- Datum: x 0 at mid-length of a two-jaw gripper, y 0 at mid-width, z 0 at its mounting face.
- The part props three guide shafts at mid-length and houses the pinion that ties the jaws together.
- Shafts along x: 25 mm at z 149; 20 mm at y ±30, z 58.
- Two 15.92 mm steel racks slide through at y ±13, z 38. Fixed tubes round them end in 19.05 mm press seats, 10 long.
- Pinion on the z axis: 25.5 mm over its teeth, z 29 to 46.5. Bearings: 35 x 11 from z 17.5, and a 16 x 10 needle cup from z 47.
- Base seat at z 19.5, 46.2 mm along x (53 within y ±31). M12 screws rise at y ±31, 5 mm pins at x ±22.
- Closed jaws stand at x ±13.5, and at ±26.5 below their covers, whose lower edge is at z 51 in the middle and z 71.5 at the sides.
- Short M8 x 1 switches, 22 long, face the jaws.
- Pinion reaction 5.2 kN along x. Grit, grease. 500 a year.

Two widths of room suggest a stepped block. Above, the plate is 26 mm thick, which leaves 0.5 mm to each closed jaw and 5 mm of metal either side of the needle cup. Below, the foot grows to 46 mm and a boss to 52. The foot cradles the lower shafts from beneath, and its top dips to z 50 in the middle, so the jaws' covers pass.

The boss gives each rack 32 mm of bore between its tube seats, less the pinion's room. I mill it from 6061-T6 and hard anodise it, so the greased racks run directly in the bores without bushes. The three shaft bores are finished in one set-up, to keep them parallel.

The pinion's room is 26.5 mm across and opens downward through the 35 mm bearing seat, so the pinion comes in from below. Each wing has four M8 x 1 holes. An 11 mm relief on one side leaves 15 mm of metal to tap and room for the lock nut.

CAD program (build123d, mm):

```python
"""Centre plate."""

import math
from build123d import *

WIDTH = 92
UPPER_D, UPPER_Z = 25, 149
LOWER_D, LOWER_Y, LOWER_Z = 20, 30, 58
RACK_Y, RACK_Z = 13, 38
LEAD = 0.5  # lead-in chamfer of bores and spigots
UPPER_AT = [(0, UPPER_Z)]
LOWER_AT = [(-LOWER_Y, LOWER_Z), (LOWER_Y, LOWER_Z)]
RACK_AT = [(-RACK_Y, RACK_Z), (RACK_Y, RACK_Z)]
M12 = (12, 1.75, 10.2)
M8_FINE = (8, 1, 7)
SEAT_Z = 19.5
SEAT_PLAY = 0.1
CENTRE_SCREW_AT = [(0, -31), (0, 31)]
PIN_D = 5
PIN_HOLE = 9.5
PIN_AT = [(-22, 0), (22, 0)]
PIN_OVER = 0.01
BEARING_RECESS = (35.4, 2)
CENTRE_T, FOOT_T, BOSS_T, CENTRE_TOP, CENTRE_R = 26, 46, 52, 164, 1.5
BOSS_W, BOSS_TOP, BOSS_R = 50, 50, 12
EAR_Y, EAR_Z, DIP_Y, DIP_R = 39, 70.5, 21, 8
WING_Y, WING_Z, WING_R, WING_CUT = 21, 92, 10.5, 11
SWITCH_SINK, SWITCH_AT = 11, [(36, 146), (29, 133), (36, 120), (29, 107)]
CENTRE_SCREW_TAP = 24
NEEDLE_BEARING_BORE = 12  # shaft diameter, inside the needles
NEEDLE_BEARING_OD = 16  # outside diameter, once pressed in
NEEDLE_BEARING_L = 10  # width
LOWER_BEARING, UPPER_BEARING = (15, 35, 11), (NEEDLE_BEARING_BORE, NEEDLE_BEARING_OD, NEEDLE_BEARING_L)  # 6202 and HK1210, good for 3.75 and 6.4 kN at rest
GEAR_ROOM, GEAR_W, GEAR_GAP, STUB_RELIEF = 26.5, 17.5, 0.5, (14, 1)  # packed with grease
CUP_GRIP = 0.025  # an R7 seat for the drawn cup; the 6202's is H7, so that the pinion goes in and comes out by hand
LOWER_BEARING_Z = SEAT_Z - BEARING_RECESS[1]
LOWER_SEAT_L = LOWER_BEARING[2] - BEARING_RECESS[1] + SEAT_PLAY
UPPER_BEARING_Z = LOWER_BEARING_Z + LOWER_BEARING[2] + GEAR_W + 2 * GEAR_GAP
RACK_D = 16
TUBE_SEAT = (19, 10)
TUBE_X = BOSS_T / 2 - TUBE_SEAT[1]
DOWN = (Align.CENTER, Align.CENTER, Align.MAX)


def on_x(x, way, points):
    """Places (y, z) on a face that looks along x."""
    return [Plane((x, y, z), z_dir=(way, 0, 0)) for y, z in points]


def on_z(z, way, points):
    """Places (x, y) on a face that looks along z."""
    return [Plane((x, y, z), z_dir=(0, 0, way)) for x, y in points]


def hole(places, d, depth, lead=0):
    """A hole at each place, with a 45 degree lead-in."""
    with Locations(*places):
        Cylinder(d / 2, depth, align=DOWN, mode=Mode.SUBTRACT)
        if lead:
            Cone(d / 2, d / 2 + lead, lead, align=DOWN, mode=Mode.SUBTRACT)


def tapped_hole(places, thread, tap_depth, drill_depth, lead=0):
    hole(places, thread[2], drill_depth)
    hole(places, thread[0], tap_depth, lead)


def both_sides(points):
    """A symmetric outline from its +y half."""
    return points + [(-y, z) for y, z in reversed(points)]


def corners(sketch, points):
    return [v for v in sketch.vertices() if any(math.hypot(abs(v.X) - y, v.Y - z) < 0.01 for y, z in points)]


def centre_outline():
    with BuildSketch() as outline:
        with Locations((0, SEAT_Z)):
            Rectangle(WIDTH, CENTRE_TOP - SEAT_Z, align=(Align.CENTER, Align.MIN))
        fillet(outline.vertices().group_by(Axis.Y)[-1], CENTRE_R)
    return outline.sketch


def foot_outline():
    """The wide foot: it cradles the lower guides, and dips to let the inner covers pass."""
    with BuildSketch() as foot:
        with BuildLine():
            Polyline(*both_sides([(WIDTH / 2, SEAT_Z), (WIDTH / 2, EAR_Z), (EAR_Y, EAR_Z), LOWER_AT[1], (DIP_Y, BOSS_TOP)]), close=True)
        make_face()
        fillet(corners(foot, [(DIP_Y, BOSS_TOP)]), DIP_R)
    return foot.sketch


def boss_outline():
    with BuildSketch() as boss:
        with Locations((0, SEAT_Z)):
            Rectangle(BOSS_W, BOSS_TOP - SEAT_Z, align=(Align.CENTER, Align.MIN))
        fillet(boss.vertices().group_by(Axis.Y)[-1], BOSS_R)
    return boss.sketch


def wing_relief():
    with BuildSketch() as relief:
        with Locations((-WING_Y, WING_Z)):
            RectangleRounded(WIDTH, CENTRE_TOP, WING_R, align=(Align.MAX, Align.MIN))
    return relief.sketch


with BuildPart() as plate:
    extrude(Plane.YZ * centre_outline(), CENTRE_T / 2, both=True)
    extrude(Plane.YZ * foot_outline(), FOOT_T / 2, both=True)
    extrude(Plane.YZ * boss_outline(), BOSS_T / 2, both=True)
    hole(on_x(FOOT_T / 2, 1, LOWER_AT), LOWER_D, FOOT_T)
    for way in (-1, 1):  # the two faces are alike, turned half a turn
        extrude(Plane((way * CENTRE_T / 2, 0, 0), x_dir=(0, way, 0), z_dir=(way, 0, 0)) * wing_relief(), -WING_CUT, mode=Mode.SUBTRACT)
        hole(on_x(way * CENTRE_T / 2, way, UPPER_AT), UPPER_D, CENTRE_T, LEAD)
        hole(on_x(way * CENTRE_T / 2, way, [(way * y, z) for y, z in SWITCH_AT]), M8_FINE[0], CENTRE_T, (SWITCH_SINK - M8_FINE[0]) / 2)
        hole(on_x(way * BOSS_T / 2, way, RACK_AT), *TUBE_SEAT, LEAD)
        hole(on_x(way * TUBE_X, way, RACK_AT), RACK_D, TUBE_X, LEAD)
    middle = on_z(SEAT_Z, -1, [(0, 0)])
    hole(middle, LOWER_BEARING[1], LOWER_SEAT_L, LEAD)
    hole(middle, GEAR_ROOM, UPPER_BEARING_Z - SEAT_Z)
    hole(on_z(UPPER_BEARING_Z, -1, [(0, 0)]), UPPER_BEARING[1] - CUP_GRIP, UPPER_BEARING[2], 0.3)
    hole(on_z(UPPER_BEARING_Z + UPPER_BEARING[2], -1, [(0, 0)]), *STUB_RELIEF)
    hole(on_z(SEAT_Z, -1, PIN_AT), PIN_D + 2 * PIN_OVER, PIN_HOLE, LEAD)
    tapped_hole(on_z(SEAT_Z, -1, CENTRE_SCREW_AT), M12, CENTRE_SCREW_TAP, LOWER_Z - LOWER_D / 4 - SEAT_Z)

result = plate.part
```
